- Padding for the backrest of a therapy chair. Patients lean on it for up to an hour, with as much as 560 N.
- Behind it is a flat board, 330 mm wide and 390 mm high. Its sides bow out by 36 mm, top and bottom by 10 mm, and its corners have a 54 mm radius.
- Eight steel nut flanges, 19 mm across, stand 1.2 mm proud of the board. They lie 60 mm either side of the middle.
- A 1 mm vinyl cover, with a double-stitched seam all round its front edge, is stretched over the front and round the edge of the board.
- 300 a year.

Comfort decides this piece. Over the full 0.12 m² the lean is only 4 to 5 kPa, but shoulder blades concentrate it, and the nut flanges must never be felt. I make the pad 42 mm thick.

It is foamed in a shut mould, which gives the rounded shape directly; cutting it from block would leave the front edge to be trimmed by hand. The outline follows the board, so the cover runs straight from one to the other. The front edge has a 26 mm radius: the vinyl bends round it without creasing, as the cover's seam takes up the spare length at the corners, and no hard rim meets the patient's side. Below that radius, nearly 17 mm of nearly straight wall remains, with 1.5° of draft to let the pad out of the mould.

The model, in CadQuery:

```python
"""Back foam."""

import cadquery as cq

DRAFT = 1.5
BACK_SIZE = (332, 392, 36, 10, 55)
BACK_FOAM = 42
VINYL = 1
PAD_R = 26


def pillow(size, inset=0):
    """A rectangle with bowed sides and round corners: width, height, bow of the sides, bow of top and bottom, corner radius."""
    w, h, side_bow, top_bow, radius = size
    shape = cq.Sketch().rect(2 * w, 2 * h)
    for side, (reach, bow, chord) in enumerate([(w / 2, side_bow, h / 2 - top_bow), (h / 2, top_bow, w / 2 - side_bow)] * 2):
        arc = round((chord ** 2 + bow ** 2) / 2 / bow)
        turn = cq.Location((0, 0, 0), (0, 0, 1), 90 * side)
        shape = shape.push([turn * cq.Location((arc - reach, 0, 0))]).circle(arc - inset, mode="i").reset()
    return shape.vertices().fillet(radius - inset).reset()


def dome(sketch, height, radius, draft=DRAFT):
    """A drafted body with a rounded top edge."""
    body = cq.Workplane("XY").placeSketch(sketch).extrude(height, taper=draft)
    if radius:
        body = body.faces(">Z").edges().fillet(radius)
    return body


size = BACK_SIZE
height = BACK_FOAM

result = dome(pillow(size, VINYL), height, PAD_R)
```
